Two hinges join the halves of a waffle maker, and each pairs this part on one half with a leaf on the other. Distances are in mm: x from the appliance's middle, y from its heel end, z from the joint into the half that carries the part. It turns on a rivet with a 5 mm shoulder, 2.4 long, on the line y 21.5, z 0; the partner's outer face is at x -57.3. Bosses for 3.5 screws stand at x -47, y 27 and y 46, ending at z 16.3, and the tray and cover clamped over them end at z 14.3. When the open lid is pushed against its stop, each hinge takes about 100 N, 80 N of it along y. It runs warm and damp, and 120,000 are wanted yearly.

The lug lies 11.5 mm outside the screws, its eye 16 mm nearer the joint than their seats, so the leaf is an L: a foot under the tray and a lug turned up beside it. The gap between bosses and tray calls for exactly 2 mm of sheet.

S355 steel from a progressive die, zinc plated, does this cheaply. The worst section is the foot between boss and bend, 13.2 mm wide. The 80 N along y twists it to 77 MPa of shear (80 x 15.3 / (0.3 x 13.2 x 2²)), about 145 MPa with bending, under half of yield.

The bend has an inside radius of 3 mm, 1.5 times the thickness, and lies across the grain. The eye is 5.15 mm, to run on the 5 mm shoulder. The shoulder's length leaves 0.4 mm of play, so the leaf still turns after riveting. The lug leans 11° to join the foot nearer its first screw.

CAD program (CadQuery, mm):

```python
"""Outer hinge leaf."""

from math import cos, radians, sin, tan
import cadquery as cq

CLEAR = 3.9
PIVOT_Y = 21.5
LEAF_T = 2
LUG_R = 6.5
LUG_LEAN = 11
LEAF_X = 59.5
LEAF_R = 1.5 * LEAF_T
SHOULDER_D = 5
OUTER_EYE = SHOULDER_D + 0.15
TRAY_T = 0.8
TRAY_Z = 13.5
TRAY_BACK = TRAY_Z + TRAY_T
SCREW_X = 47
HEEL_SCREW_Y = 27
TRAY_SCREW_Y = 46

LUG_ROOT = TRAY_BACK - LEAF_R
LUG_Y, LUG_W = PIVOT_Y + LUG_ROOT * tan(radians(LUG_LEAN)), 2 * LUG_R / cos(radians(LUG_LEAN))
LEAF_FOOT = 10
LEAF_END = TRAY_SCREW_Y + 5


def hinge_leaf(x, bore):
    """A leaf whose lug has its outer face at x."""
    bend_x, start = x - LEAF_T - LEAF_R, LUG_Y - LUG_W / 2
    near, far = SCREW_X - LEAF_FOOT / 2, SCREW_X + LEAF_FOOT / 2
    foot = (
        cq.Workplane("XY", origin=(0, 0, TRAY_BACK))
        .polyline([(near, start), (bend_x, start), (bend_x, start + LUG_W), (far, start + LUG_W), (far, LEAF_END), (near, LEAF_END)])
        .close()
        .pushPoints([(SCREW_X, HEEL_SCREW_Y), (SCREW_X, TRAY_SCREW_Y)])
        .circle(CLEAR / 2)
        .extrude(LEAF_T)
    )
    bend = (
        cq.Workplane("YZ", origin=(bend_x, start, LUG_ROOT))
        .moveTo(0, LEAF_R)
        .rect(LUG_W, LEAF_T, centered=False)
        .revolve(90, (0, 0, 0), (1, 0, 0))
    )
    # the lug's straight sides run tangent into its round end
    dy, dz = LUG_R * cos(radians(LUG_LEAN)), LUG_R * sin(radians(LUG_LEAN))
    lug = (
        cq.Workplane("YZ", origin=(x, 0, 0))
        .moveTo(start, LUG_ROOT)
        .lineTo(PIVOT_Y - dy, dz)
        .threePointArc((PIVOT_Y - dz, -dy), (PIVOT_Y + dy, -dz))
        .lineTo(start + LUG_W, LUG_ROOT)
        .close()
        .moveTo(PIVOT_Y, 0)
        .circle(bore / 2)
        .extrude(-LEAF_T)
    )
    return foot.union(bend).union(lug)


result = hinge_leaf(LEAF_X, OUTER_EYE).mirror("YZ")
```
